- Stops a row of four batteries from sliding backward in the steel box of a rail cart, when the cart runs into its end buffers.
- Datum: the batteries' rear face, at floor level. The row is 392 mm wide and stands on a 3 mm rubber mat.
- The batteries need 2 mm of play, so that they lift out.
- The floor is 1.2 mm steel sheet. Two cable grommets, 29 mm across, sit in it with their centres 34.6 mm behind the datum.
- Worst push: 2 kN, shared along the row.
- Acid traces and damp are possible.
- 300 a year.

Two kilonewtons on a 1.2 mm floor must be spread, so the kerb is an angle almost as long as the battery row, 390 mm, welded down along its foot.

It is a strip of S235, 2 mm thick, laser cut and folded once into an 18 mm upright and a 14 mm foot. Once welded, it is painted with the box against acid and damp. The upright stands 2 mm behind the batteries and overlaps them by 15 mm above the mat. That is enough to catch them and low enough to lift them over.

If the whole push came at the top edge, bending would be 2,000 x 16 = 32,000 N mm. Over 390 x 2² / 6 that is 123 MPa, about half of yield.

The foot points backward and ends 2 + 14 = 16 mm behind the batteries. The grommets' rims begin at 34.6 - 14.5 = 20.1 mm, which leaves 4.1 mm for the weld along that edge. A foot as long as the upright, 18 mm, would clear them by only 0.1 mm: less than folding and welding can hold, and no room for a weld.

The model, in OpenSCAD:

```openscad
// Battery kerb. Y = 0 is the upright's front face, 2 mm behind the batteries' rear face; +Y points backward, and Z = 0 is the top of the floor.

$fn = 96;

BRACKET_T = 2;
KERB_L = 390;
KERB = 18;  // height of the upright
KERB_FOOT = 14;  // leaves room for its weld ahead of the cable grommets

function arc(centre, r, from, to) =
    let (steps = $fn / 4)
    [for (i = [0:steps])
        let (a = from + (to - from) * i / steps)
        centre + r * [cos(a), sin(a)]];

// Section of folded sheet: an upright and a foot, with their outer faces on the axes.
module bent(upright, foot, t) {
    centre = [2 * t, 2 * t];
    polygon(concat(
        [[0, upright]],
        arc(centre, 2 * t, 180, 270),
        [[foot, 0], [foot, t]],
        arc(centre, t, 270, 180),
        [[t, upright]]
    ));
}

module kerb() {
    rotate([90, 0, 90])
        linear_extrude(KERB_L, center = true)
            bent(KERB, KERB_FOOT, BRACKET_T);
}

kerb();
```
